- Moving body of an air slide: carries 20 kg and forms both cylinders, at up to 0.69 MPa.
- Datum: its centre, at shaft height. Two 19.05 mm shafts at y = ±25.4, each with a fixed piston, 15 mm long over its rings. Finished bores: 31.755 to 31.79 mm.
- Travel 101.6 mm between 15.9 mm pads, 279.4 mm apart, at y = 0, z = +8.7.
- Each bore end takes a bushing (31.81 mm, 12.7 long, flange 37 x 1.6), then a 38 mm cap, 5.2 long, behind a 1-1/2 in internal ring.
- Air enters through the shafts; like chambers must connect.
- On top: four 1/4-20 threads on 147.6 x 100 mm; two 5/16 in dowels at y = 0, 147.6 apart.
- Two T-slot switches, adjustable under tooling, within 5 mm of a magnet of 15.4 mm radius around the rear shaft (+y).
- Bed at z = -23.8; width up to 135 mm.
- 600 a year, indoors.

The pads' spacing less the travel fixes the length at 177.8 mm. I mill the body from 6061-T6 flat bar, which is light and lets the magnet's field through, and anodise it black. Each bore is honed right through, so the cylinder and both bushing seats lie in line.

A height of 44.45 mm leaves 6.3 mm of metal above and below the bores, and 1.6 mm of air over the bed. At each end, a 38.1 mm seat, 11.8 mm deep, holds the bushing's flange, the cap and the ring.

Two 6 mm passages, drilled from one side through 1/8 NPT ports, join the like chambers. A taper pipe plug then closes each port. They meet the bores at the bushings' inner ends, so a 35 mm gallery leads the air past. Ramps of 30 degrees or less bring the seals in uncut.

The switch slot lies in a channel in the rear side, with its floor 4.3 mm from the magnet. That leaves 2.1 mm of wall at the galleries.

The model, in CadQuery:

```python
"""Saddle."""

import math
import cadquery as cq

IN = 25.4
EDGE = 0.4  # edge break
THREAD_MOUTH = 0.2  # countersink beyond a thread's major diameter
SEAL_RAMP = 30  # degrees; lead-in wherever a seal enters
DRILL_POINT = 118
SHAFT_PITCH = 2 * IN
UNC_1_4 = (1 / 4 * IN, IN / 20, 5.1)
PIPE_1_8 = (9.7, IN / 27, 11 / 32 * IN)  # 1/8-27 NPT taper port, ASME B1.20.1, 10.24 at its mouth; drawn plain at its small end
SADDLE_L, SADDLE_W, SADDLE_H = 7 * IN, 4.5 * IN, 1.75 * IN
TOOL_HOLES_X, TOOL_HOLES_Y = 147.6, 100  # 1/4-20 UNC for the user's tooling
TOOL_THREAD_DEPTH, TOOL_DRILL_DEPTH = 12.7, 16.5
DOWEL_D = 5 / 16 * IN  # for 5/16 in dowel pins, ASME B18.8.2
DOWEL_DRILL, DOWEL_DEPTH, DOWEL_DRILL_DEPTH = 7.7, 12, 13
PORT_PITCH = 129.4
PORT_THREAD_DEPTH, PORT_DRILL_DEPTH = 10, 11.7
PASSAGE_D, PASSAGE_END_Y = 6, 10  # cross passage from a side port into the rear bore
TRACK_L = 124  # between the centres of its round ends
CHANNEL_W, CHANNEL_DEPTH = 0.5 * IN, 7.5  # brings the switches to within 4.3 of the magnet
SLOT_MOUTH, SLOT_W, SLOT_LIP, SLOT_DEPTH = 5.2, 6.5, 1.2, 4.6  # for drop-in T-slot switches, type 8
SLOT_ENTRY_D = 8
BORE_D = 31.79  # 1-1/4 in, with room for the hard anodising
CAP_SEAT_D, CAP_SEAT_DEPTH = 1.5 * IN, 11.8
CAP_GROOVE_D, CAP_GROOVE_AT, CAP_GROOVE_W = 40.5, 3.6, 1.5  # for a 1-1/2 in internal ring, with its edge margin, ASME B18.27
GALLERY_D, GALLERY_TO = 35, 30.5  # takes the air from the cross passage, and leaves the piston seal no edge of it to climb
GALLERY_FROM = (SADDLE_L - PORT_PITCH) / 2  # the bushing's seat runs to the middle of the passage
GALLERY_RAMP_H, GALLERY_RAMP_L = 0.6, 1.6  # takes the piston seal into the bore
BORE_RAMP_L = 0.8


def ramp(length):
    """Rise of a seal lead-in of that length."""
    return length * math.tan(math.radians(SEAL_RAMP))


def point_length(d):
    """Length of a twist drill's point."""
    return d / 2 / math.tan(math.radians(DRILL_POINT / 2))


def turned(outline):
    """A body of revolution about z from (diameter, z) corners."""
    return (
        cq.Workplane("XZ")
        .polyline([(d / 2, z) for d, z in outline])
        .close()
        .revolve(360, (0, 0), (0, 1))
        .val()
    )


def blind_hole(d, depth, drill, drill_depth, mouth):
    """A tapped or reamed hole below z = 0, with its chamfer and the rest of the drilled hole."""
    return turned([(0, 0), (d + 2 * mouth, 0), (d, -mouth), (d, -depth), (drill, -depth), (drill, -drill_depth), (0, -drill_depth - point_length(drill))])


def bore_end():
    """One half of a cylinder bore below z = 0: cap seat, ring groove, bushing seat and air gallery, with a lead-in at each edge that a seal climbs."""
    step, groove_end = 2 * ramp(BORE_RAMP_L), CAP_GROOVE_AT + CAP_GROOVE_W
    return turned([
        (0, 0), (CAP_SEAT_D + step, 0), (CAP_SEAT_D, -BORE_RAMP_L),
        (CAP_SEAT_D, -CAP_GROOVE_AT), (CAP_GROOVE_D, -CAP_GROOVE_AT),
        (CAP_GROOVE_D, -groove_end), (CAP_SEAT_D + step, -groove_end), (CAP_SEAT_D, -groove_end - BORE_RAMP_L),
        (CAP_SEAT_D, -CAP_SEAT_DEPTH), (BORE_D + step, -CAP_SEAT_DEPTH), (BORE_D, -CAP_SEAT_DEPTH - BORE_RAMP_L),
        (BORE_D, -GALLERY_FROM), (GALLERY_D, -GALLERY_FROM), (GALLERY_D, -GALLERY_TO),
        (BORE_D + 2 * GALLERY_RAMP_H, -GALLERY_TO), (BORE_D, -GALLERY_TO - GALLERY_RAMP_L),
        (BORE_D, -SADDLE_L / 2), (0, -SADDLE_L / 2)])


cylinder_half = bore_end()
tool_thread = blind_hole(UNC_1_4[0], TOOL_THREAD_DEPTH, UNC_1_4[2], TOOL_DRILL_DEPTH, THREAD_MOUTH)
dowel_hole = blind_hole(DOWEL_D, DOWEL_DEPTH, DOWEL_DRILL, DOWEL_DRILL_DEPTH, EDGE)
port = blind_hole(PIPE_1_8[0], PORT_THREAD_DEPTH, PIPE_1_8[2], PORT_DRILL_DEPTH, THREAD_MOUTH)

saddle = (
    cq.Workplane("XY")
    .box(SADDLE_L, SADDLE_W, SADDLE_H)
    .edges("|Z").chamfer(EDGE)
    .faces("|Z").edges().chamfer(EDGE)
)

for side in (1, -1):
    end = cq.Plane(origin=(side * SADDLE_L / 2, 0, 0), xDir=(0, 1, 0), normal=(side, 0, 0))
    saddle = saddle.cut(
        cq.Workplane(end).rarray(SHAFT_PITCH, 1, 2, 1).eachpoint(lambda loc: cylinder_half.moved(loc), True)
    )

top = cq.Workplane("XY", origin=(0, 0, SADDLE_H / 2))
saddle = saddle.cut(
    top.rarray(TOOL_HOLES_X, TOOL_HOLES_Y, 2, 2).eachpoint(lambda loc: tool_thread.moved(loc), True)
).cut(
    top.rarray(TOOL_HOLES_X, 1, 2, 1).eachpoint(lambda loc: dowel_hole.moved(loc), True)
)

ports = cq.Workplane("XZ", origin=(0, -SADDLE_W / 2, 0)).rarray(PORT_PITCH, 1, 2, 1)
saddle = saddle.cut(
    ports.eachpoint(lambda loc: port.moved(loc), True)
).cut(
    ports.circle(PASSAGE_D / 2).extrude(-(SADDLE_W / 2 + PASSAGE_END_Y))
)

rear = SADDLE_W / 2
channel = (
    cq.Workplane("XZ", origin=(0, rear, 0))
    .slot2D(TRACK_L + CHANNEL_W, CHANNEL_W)
    .extrude(CHANNEL_DEPTH)
)
slot_mouth = (
    cq.Workplane("XZ", origin=(0, rear - CHANNEL_DEPTH, 0))
    .slot2D(TRACK_L + SLOT_MOUTH, SLOT_MOUTH)
    .extrude(SLOT_DEPTH)
)
slot_entry = (
    cq.Workplane("XZ", origin=(0, rear - CHANNEL_DEPTH, 0))
    .circle(SLOT_ENTRY_D / 2)
    .extrude(SLOT_DEPTH)
)
slot = (
    cq.Workplane("XZ", origin=(0, rear - CHANNEL_DEPTH - SLOT_LIP, 0))
    .slot2D(TRACK_L + SLOT_W, SLOT_W)
    .extrude(SLOT_DEPTH - SLOT_LIP)
)
saddle = saddle.cut(channel).cut(slot_mouth).cut(slot_entry).cut(slot)

result = saddle
```
